Eight slotted blades in a cable jack cut into the wires. This insulating piece holds them upright, guides the cap that carries the wires, and locks the whole inner core into the housing. Datum: middle of the jack's front face, x across, y back, z up, mm.

- Board: rear face y 12.3, 14.4 wide; solder joints stand 0.6 proud at x up to ±3.6, z 3.1 and 5.7.
- Blades: 0.4 thick in x, 2.2 wide in z, at x ±4.3, z ±1.8 and ±4.4; stitched in from the front.
- Housing: bay 14.6 x 14.0, corner radius 1.5, entered from behind; side windows y 12.7 to 14.4, 4.9 high.
- Cap: 12.0 x 11.4, entering from behind, its plate stopping at y 23.2; fin 1.15 thick at x 0, reaching y 13.4; key at x 2.85 to 3.9 on top, reaching y 18.7.
- Core is pushed rearward with 30 N.
- 57 V; 1,000 V test.
- 500,000 a year.

The snap arms decide the material. Each is 5.5 long and 1.15 thick, and bends 0.43 on its way to the window: 3 x 1.15 x 0.43 / (2 x 5.5²) = 2.5% strain. Polycarbonate bears that once, insulates, and comes in a V0 grade. The block is injection moulded.

Slits 1.0 wide free the arms from the walls. Under the 30 N push they carry about 3 MPa of tension, and some 15 MPa of bending because the barbs are loaded off the arms' middle.

A floor 1.4 thick grips the blades in holes 0.02 tight, with funnels at the front for stitching. Ahead of it, a skirt stands on the board, cut away over the solder joints.

Behind the floor is the cap's well, with walls of 1.15 that also keep cut wire ends from the metal shell. Its rim ends at y 22.9, 0.3 short of the cap's plate, and has a 0.45 chamfer as lead-in. A slot through the floor takes the fin, and a keyway on one side only lets the cap in one way up.

The model, in FreeCAD:

```python
"""IDC block."""

import math

import FreeCAD as App
import Part
from FreeCAD import Vector

DRAFT = 0.5
CORE_R = 0.3
GAP, PLAY = 0.1, 0.2                          # seams and clearances a side; spare way at catches and seats
SIDES = (-1, 1)
WINDOW_Y = (12.7, 14.4)
PITCH = 1.02
BAY_W, BAY_H, BAY_R = 14.6, 14.0, 1.5         # the housing's room for board and block
CORE_W, CORE_H = BAY_W - 2 * GAP, BAY_H - 2 * GAP
BOARD_Y = 10.7
BOARD_T = 1.6
TAIL_OUT = 0.6
BOARD_BACK = BOARD_Y + BOARD_T
TAIL_Z = (5.7, 3.1)
CONTACTS = [((n - 3.5) * PITCH, TAIL_Z[n % 2]) for n in range(8)]   # pins 1 to 8
WALL = 1.15
TIGHT = 0.02
IDC_W = 2.2
IDC_T = 0.4
IDC_X, IDC_Z = 4.3, (4.4, 1.8, -1.8, -4.4)    # a pair in each corner
IDCS = [(s * IDC_X, z) for s in SIDES for z in IDC_Z]
BLOCK_FLOOR, FLOOR_T, LEAD_IN, KEY_X = 15.3, 1.4, 0.45, (2.85, 3.9)
SNAP_Y, SNAP_ROOT, SNAP_W, SNAP_SLIT, SNAP_BARB, SNAP_LAND = WINDOW_Y[1] - GAP, 19.8, 4.4, 1.0, 0.6, 0.3
CAP_SPARE = 0.3
CAP_FRONT = 18.7
CAP_BACK = 24.8
CAP_T = 1.6
CAP_R = 0.5
BLOCK_END = CAP_BACK - CAP_T - CAP_SPARE

ORIGIN = Vector(0, 0, 0)
X_AXIS, Z_AXIS = Vector(1, 0, 0), Vector(0, 0, 1)


def rounded(width, height, radius, y):
    w, h = width / 2, height / 2
    a, b = w - radius, h - radius
    k = radius * (1 - math.sqrt(0.5))
    return Part.Wire([
        Part.LineSegment(Vector(-a, y, -h), Vector(a, y, -h)).toShape(),
        Part.Arc(Vector(a, y, -h), Vector(w - k, y, k - h), Vector(w, y, -b)).toShape(),
        Part.LineSegment(Vector(w, y, -b), Vector(w, y, b)).toShape(),
        Part.Arc(Vector(w, y, b), Vector(w - k, y, h - k), Vector(a, y, h)).toShape(),
        Part.LineSegment(Vector(a, y, h), Vector(-a, y, h)).toShape(),
        Part.Arc(Vector(-a, y, h), Vector(k - w, y, h - k), Vector(-w, y, b)).toShape(),
        Part.LineSegment(Vector(-w, y, b), Vector(-w, y, -b)).toShape(),
        Part.Arc(Vector(-w, y, -b), Vector(k - w, y, k - h), Vector(-a, y, -h)).toShape(),
    ])


def drafted(width, height, radius, start, end, draft):
    """Rounded block along y that narrows from start to end, or widens if draft is negative."""
    inset = abs(end - start) * math.tan(math.radians(draft))
    return Part.makeLoft([
        rounded(width, height, radius, start),
        rounded(width - 2 * inset, height - 2 * inset, radius - inset, end),
    ], True, True)


def prism(points, way):
    return Part.Face(Part.makePolygon(points + points[:1])).extrude(way)


def cuboid(x, z, width, height, y, depth):
    """Box centred on x and z that runs rearward from y."""
    return Part.makeBox(width, depth, height, Vector(x - width / 2, y, z - height / 2))


side, inner = CORE_W / 2, CORE_W / 2 - WALL

# a skirt on the board, and a well for the cap
outer_section = (CORE_W, CORE_H, BAY_R)
inner_section = (2 * inner, CORE_H - 2 * WALL, CAP_R)
block = (
    drafted(*outer_section, BLOCK_FLOOR, BOARD_BACK, DRAFT)
    .fuse(drafted(*outer_section, BLOCK_FLOOR, BLOCK_END, DRAFT))
    .cut(drafted(*inner_section, BLOCK_FLOOR, BOARD_BACK, -DRAFT))
    .cut(drafted(*inner_section, BLOCK_FLOOR + FLOOR_T, BLOCK_END, -DRAFT))
    .removeSplitter()
)
rim = max(block.Faces, key=lambda face: face.CenterOfMass.y)
mouth = min(rim.Wires, key=lambda wire: wire.Length)
block = block.makeChamfer(LEAD_IN, mouth.Edges)

# barbs for the housing's windows
barb_z = SNAP_W / 2 - GAP
barb = prism([
    Vector(side - CAP_R, WINDOW_Y[0], -barb_z),
    Vector(side - GAP, WINDOW_Y[0], -barb_z),
    Vector(side + SNAP_BARB, SNAP_Y - SNAP_LAND, -barb_z),
    Vector(side + SNAP_BARB, SNAP_Y, -barb_z),
    Vector(side - CAP_R, SNAP_Y, -barb_z),
], Vector(0, 0, 2 * barb_z))
block = block.fuse(barb).fuse(barb.mirror(ORIGIN, X_AXIS)).removeSplitter()

# slits free the snap arms from walls, board and floor
slit_x = inner - SNAP_BARB - GAP
slit = prism([
    Vector(slit_x, BOARD_BACK, SNAP_W / 2 - GAP / 2),
    Vector(slit_x, SNAP_ROOT, SNAP_W / 2 + GAP / 2),
    Vector(slit_x, SNAP_ROOT, SNAP_W / 2 + SNAP_SLIT),
    Vector(slit_x, BOARD_BACK, SNAP_W / 2 + SNAP_SLIT + GAP),
], Vector(CORE_W - slit_x, 0, 0))
root_edges = [
    edge for edge in slit.Edges
    if edge.BoundBox.XLength > 1 and edge.CenterOfMass.y > SNAP_ROOT - 0.01
]
slit = slit.makeFillet(CORE_R, root_edges)
arm_front = Part.makeBox(
    CORE_W - slit_x, WINDOW_Y[0] - BOARD_BACK, SNAP_W,
    Vector(slit_x, BOARD_BACK, -SNAP_W / 2),
)
slits = arm_front.fuse(slit).fuse(slit.mirror(ORIGIN, Z_AXIS)).removeSplitter()
block = block.cut(slits).cut(slits.mirror(ORIGIN, X_AXIS))

floor_openings = [
    cuboid(0, 0, WALL + 2 * GAP, CORE_H - 2 * WALL, BLOCK_FLOOR, FLOOR_T)   # for the cap's fin
]
for s in SIDES:
    floor_openings.append(
        cuboid(s * (slit_x + inner) / 2, 0, inner - slit_x, SNAP_W + 2 * GAP, BLOCK_FLOOR, FLOOR_T)
    )
for x, z in IDCS:                     # the blades are stitched in here before they meet the board
    floor_openings.append(cuboid(x, z, IDC_T - TIGHT, IDC_W - TIGHT, BLOCK_FLOOR, FLOOR_T))
for opening in floor_openings:
    block = block.cut(opening)

for x, z in IDCS:                     # funnels for them
    funnel_z = z - (IDC_W - TIGHT) / 2
    funnel = prism([
        Vector(x - LEAD_IN, BLOCK_FLOOR, funnel_z),
        Vector(x + LEAD_IN, BLOCK_FLOOR, funnel_z),
        Vector(x, BLOCK_FLOOR + 2 * LEAD_IN, funnel_z),
    ], Vector(0, 0, IDC_W - TIGHT))
    block = block.cut(funnel)

# clear of the contacts' solder joints
joints = cuboid(
    0, CORE_H / 2, CONTACTS[-1][0] - CONTACTS[0][0] + 2, CORE_H, BOARD_BACK, 2 * TAIL_OUT
)
block = block.cut(joints)

# keyway: the cap fits one way up
key_depth = BLOCK_END - CAP_FRONT + CAP_SPARE + GAP
key_inset = key_depth * math.tan(math.radians(DRAFT))
key_left, key_right = KEY_X[0] - PLAY, KEY_X[1] + PLAY
keyway = Part.makeWedge(
    key_left + key_inset, BLOCK_END - key_depth, key_inset, 0, key_left,
    key_right - key_inset, BLOCK_END, CORE_H - key_inset, CORE_H, key_right,
)
block = block.cut(keyway)

result = block.removeSplitter()
Part.show(result)
```
